- Carries a small circuit board above a servo in a robot's wrist.
- Datum: the servo's output axis, with x = 0 at the case's rear face, z up, y sideways.
- Servo case: x = 0 to 34, 28.5 wide, top at z = 11.25. Each side has M2.5 threads at z = -4, x = 11 and 23.
- Board: 40 x 36 mm, centred at x = 15. Its two holes for 2.2 mm thread-forming screws are at x = -2, y = 15 and x = 32, y = -15. Solder points stick out below by up to 2 mm.
- Behind x = 0 a metal yoke reaches up to z = 15.
- In front, the hand turns from x = 36.5 onward.
- Plugs and cables may pull sideways on the board with 20 N.
- Five are needed a year, for dry, dusty use.

The servo offers threads in both its sides, so the perch straddles it: a deck on two cheeks, 28.5 mm apart. For five a year I print it in PETG, which also insulates the board.

The deck's underside is at z = 15.5, just clear of the yoke. The deck is 40 x 36 mm like the board and 3 thick, and ends 1.5 mm short of the turning hand. Two posts lift the board another 2.5 mm for its solder points. Their 1.7 mm pilot holes go right through the deck, so the screws get their full bite.

Each cheek is 22 mm wide and 3 thick, with two screws to stop it from tilting. A 20 N pull acts 25 mm above them. Shared by both cheeks, at the 16 mm left between the holes, it gives about 10 MPa. PETG bears that even across its layers.

The model, in build123d:

```python
"""Board perch. Here x = 0 is the board's middle, 15 mm in front of the servo case's rear face; y and z are the brief's."""

from collections import namedtuple
from build123d import *

HUB_BOARD = (40, 36)
HUB_BOARD_Z = 21
HUB_SCREWS = [(-17, 15), (17, -15)]
Servo = namedtuple("Servo", "length width depth nose horn_d horn_h horn_pcd horn_thread socket")
SMALL_SERVO = Servo(46.5, 28.5, 34, 11.25, 20.5, 2.5, 16, 2, -16)
YOKE_X = 27
YOKE_R = 15
HAND_BOARD_X = 42
PITCH = {2: 0.4, 2.5: 0.45, 3: 0.5, 4: 0.7, 5: 0.8, 6: 1}  # ISO 261
CLEARANCE = {2: 2.4, 2.5: 2.9, 3: 3.4, 4: 4.5, 5: 5.5, 6: 6.6}  # ISO 273
CAP_HEAD = {2: (3.8, 1.5), 2.5: (4.5, 2), 3: (5.5, 2.5), 4: (7, 3), 5: (8.5, 4), 6: (10, 5)}  # ISO 4762: across, key
SUNK_HEAD = 2.24  # ISO 10642, in diameters
PZ = (0, 0, 1)
NZ = (0, 0, -1)
ORIGIN = (0, 0, 0)
CUT = Mode.SUBTRACT
STANDING = (Align.CENTER, Align.CENTER, Align.MIN)
Drilled = namedtuple("Drilled", "kind at way d depth through sink counterbore", defaults=(True, 0, None))


def at(point=ORIGIN, z=PZ, x=None):
    """A place: where the origin lies, and where z and x point."""
    return Location(Plane(point, x_dir=x, z_dir=z))


def level(points, z):
    return [(x, y, z) for x, y in points]


def drilled(points, way, d, depth, kind="clear", through=True):
    return [Drilled(kind, point, way, d, depth, through) for point in points]


def clear(points, way, size, depth, sunk=False, counterbore=0):
    recess = (CAP_HEAD[size][0] + 0.5, counterbore) if counterbore else None
    return [Drilled("clear", point, way, CLEARANCE[size], depth, True, SUNK_HEAD * size * sunk, recess) for point in points]


def block(xs, ys, zs, mode=Mode.ADD):
    with Locations((min(xs), min(ys), min(zs))):
        Box(abs(xs[1] - xs[0]), abs(ys[1] - ys[0]), abs(zs[1] - zs[0]), align=Align.MIN, mode=mode)


def rod(point, way, d, length, mode=Mode.ADD):
    with Locations(at(point, way)):
        Cylinder(d / 2, length, align=STANDING, mode=mode)


def cone(point, way, d, end_d, length, mode=Mode.ADD):
    with Locations(at(point, way)):
        Cone(d / 2, end_d / 2, length, align=STANDING, mode=mode)


def drill(holes):
    for hole in holes:
        rod(hole.at, hole.way, hole.d, hole.depth, CUT)
        if hole.sink:
            cone(hole.at, hole.way, hole.sink, hole.d, (hole.sink - hole.d) / 2, CUT)
        if hole.counterbore:
            rod(hole.at, hole.way, *hole.counterbore, CUT)
        if hole.kind == "tap" and not hole.through:  # the tap drill runs three pitches further
            rod(hole.at, hole.way, hole.d - PITCH[hole.d], hole.depth + 3 * PITCH[hole.d], CUT)


PILOT_D = 1.7  # for 2.2 mm thread-forming screws


def board_deck(z):
    """A printed deck with two posts for a junction board."""
    with BuildSketch(Plane.XY.offset(z)) as deck:
        RectangleRounded(*HUB_BOARD, 3)
    extrude(deck.sketch, amount=3)
    for x, y in HUB_SCREWS:
        rod((x, y, z), PZ, 5.6, HUB_BOARD_Z - z)
    drill(drilled(level(HUB_SCREWS, HUB_BOARD_Z), NZ, PILOT_D, 6.5))


SIDE_SCREWS = [(x, -SMALL_SERVO.depth / 2 + z) for x in (-4, -28) for z in (-6, 6)]  # in both sides of the small servo
PERCH_SCREWS = [(YOKE_X + SMALL_SERVO.depth + z - HAND_BOARD_X, x) for x, z in SIDE_SCREWS[:2]]
PERCH_T = 3

half = SMALL_SERVO.width / 2
with BuildPart() as perch:
    board_deck(YOKE_R + 0.5)
    for side in (-1, 1):
        block((-9, 13), (side * half, side * (half + PERCH_T)), (-8, YOKE_R + 0.5))
        drill(clear([(x, side * half, z) for x, z in PERCH_SCREWS], (0, side, 0), 2.5, PERCH_T))

result = perch.part
```
